- Lifts one corner of a 15 g indoor quadcopter: 3.7 g in hover, with about twice that at full throttle.
- Turns anticlockwise seen from above, at 46,000 rpm under full load. The motor is rated at 0.25 mN·m and gives about 0.23 mN·m there.
- Datum: the motor's front face, on its axis. The 0.8 mm plain shaft ends at z = 4.0. A fixed bearing nose, 2.2 mm across, reaches z = 0.5.
- It must hold on the shaft by itself, and owners must be able to pull it off by hand.
- The neighbouring shafts are 32 mm away and carry propellers of the same diameter.
- A guard rim runs round it, nowhere nearer than 17.7 mm to the axis.
- The body below rises to z = 2.1 at a radius of 14 mm.
- The shop makes no plastic wall under 0.6 mm, tapered edges excepted.
- 200,000 of this hand a year.

Thrust grows with the fourth power of diameter, so I go to 30.4 mm, which leaves 1.6 mm to the next propeller. With an assumed thrust coefficient of 0.12, 0.12 × 1.2 × 767² × 0.0304⁴ = 0.072 N, or 7.4 g. That coefficient needs testing.

It is injection moulded in PA6, tough enough for blades that hit things. The two blades twist from 28° at the root to 14° at the tip and are 4.3 mm wide at most. At their thickest they measure about 0.65 mm near the hub and 0.6 mm farther out, right at the shop's limit, and the trailing edge tapers to about 0.4 mm. A cuff thickens each root.

The hub grips the shaft between three flats, 0.75 mm across their inscribed circle. They yield locally, where a plain tight bore would stretch the whole hub. The blind bore's floor rests on the shaft's end and so sets the height: the hub clears the bearing nose by 0.7 mm.

The part in CadQuery (millimetres):

```python
"""Propeller CCW. z = 0 lies in the blades' middle, 3.3 mm above the motor's front face."""

import math
import cadquery as cq

BOARD_Z = 19.2  # the board's underside above the floor
BOARD_T = 0.8
DECK_Z = BOARD_Z + BOARD_T
SHAFT_D, SHAFT_OUT = 0.8, 4
MOTOR_UP = 3.3  # the can's front face above the board
MOTOR_Z = DECK_Z + MOTOR_UP
PROP_Z, HUB_D, HUB_BELOW, HUB_ABOVE = 26.6, 2.8, 2.1, 2.4
HUB_BORE, HUB_FLATS = SHAFT_D + 0.1, SHAFT_D - 0.05  # the shaft is pressed between three flats
HUB_STOP = MOTOR_Z + SHAFT_OUT - PROP_Z  # the bore's floor, on the shaft's end
HUB_PIT_D, HUB_PIT = 0.8, 0.9  # the hole in the hub's top
CAMBER, TRAILING_EDGE = 0.06, 0.4  # camber over chord, and the edge's thickness
BLADE = [  # radius, width in plan, blade angle and thickness, which is the least that PA6 fills
    (1, 1.6, 28, 0.75), (1.8, 1.9, 27, 0.75), (3, 2.6, 26, 0.7), (6, 3.8, 23, 0.68), (8, 4.2, 20, 0.66), (10, 4.3, 18, 0.65),
    (12, 3.9, 16, 0.65), (13.2, 3.4, 15, 0.65), (14.1, 2.8, 14, 0.65), (14.7, 2.1, 14, 0.62), (15.05, 1.3, 14, 0.55), (15.2, 0.5, 14, 0.45)]
CUFF_R, CUFF_W, CUFF_T = 1.9, 2.4, 1.3  # the band round each blade's root


def slope(degrees):
    return math.tan(math.radians(degrees))


def camber_line(width, angle, share):
    """The point (y, z) of a blade's middle line at that share of the chord behind the leading edge."""
    y = width * (0.5 - share)
    return y, y * slope(angle) + 4 * CAMBER * width * share * (1 - share)


def blade_section(radius, width, angle, thick):
    """A cambered aerofoil: a round nose, thickest in front of the middle, and tapering to the trailing edge."""
    points = []
    for k in range(16):
        turn = math.pi * k / 8
        share, side = (1 - math.cos(turn)) / 2, math.sin(turn)
        half = thick / 2 - (thick - TRAILING_EDGE) / 2 * share**2
        y, z = camber_line(width, angle, share)
        points.append(cq.Vector(radius, y, z + half * math.tanh((2 + 2 * share) * side)))
    edge = cq.Edge.makeSpline(points, periodic=True, parameters=list(range(17)))
    return cq.Wire.assembleEdges([edge])


def hub_bore():
    """The room for the 0.8 shaft: a blind bore with three flats, which give way locally without straining the hub, and a lead-in."""
    depth = HUB_STOP + HUB_BELOW
    base = cq.Workplane("XY", origin=(0, 0, -HUB_BELOW))
    half_side = HUB_FLATS / 2 * slope(60)
    flats = (
        base.polyline([(HUB_FLATS, 0), (-HUB_FLATS / 2, half_side), (-HUB_FLATS / 2, -half_side)])
        .close()
        .extrude(depth)
    )
    bore = base.circle(HUB_BORE / 2).extrude(depth).intersect(flats)
    lead_in = (
        cq.Workplane("XZ")
        .polyline([(0, -HUB_BELOW), (HUB_BORE / 2 + 0.15, -HUB_BELOW), (HUB_FLATS / 2 - 0.05, 0.5 - HUB_BELOW), (0, 0.5 - HUB_BELOW)])
        .close()
        .revolve(360, (0, 0, 0), (0, 1, 0))
    )
    return bore.union(lead_in)


def make_propeller_ccw():
    blade = cq.Workplane(obj=cq.Solid.makeLoft([blade_section(*section) for section in BLADE]))
    cuff = (
        cq.Workplane("YZ", origin=(HUB_BORE / 2, 0, 0))
        .ellipse(CUFF_W / 2, CUFF_T / 2, rotation_angle=BLADE[0][2])
        .extrude(CUFF_R - HUB_BORE / 2)
    )
    side = (
        cq.Sketch()
        .polygon([(0, -HUB_BELOW), (HUB_D / 2, -HUB_BELOW), (HUB_D / 2, 0), (HUB_D / 2 - 0.05, HUB_ABOVE), (0, HUB_ABOVE), (0, -HUB_BELOW)])
        .vertices(">XY")
        .fillet(0.9)
    )
    propeller = cq.Workplane("XZ").placeSketch(side).revolve(360, (0, 0, 0), (0, 1, 0))
    for part in (blade, cuff):
        propeller = propeller.union(part).union(part.rotate((0, 0, 0), (0, 0, 1), 180))
    return (
        propeller.cut(hub_bore())
        .faces(">Z")
        .workplane(origin=(0, 0, HUB_ABOVE))
        .hole(HUB_PIT_D, HUB_PIT)
    )


result = make_propeller_ccw()
```
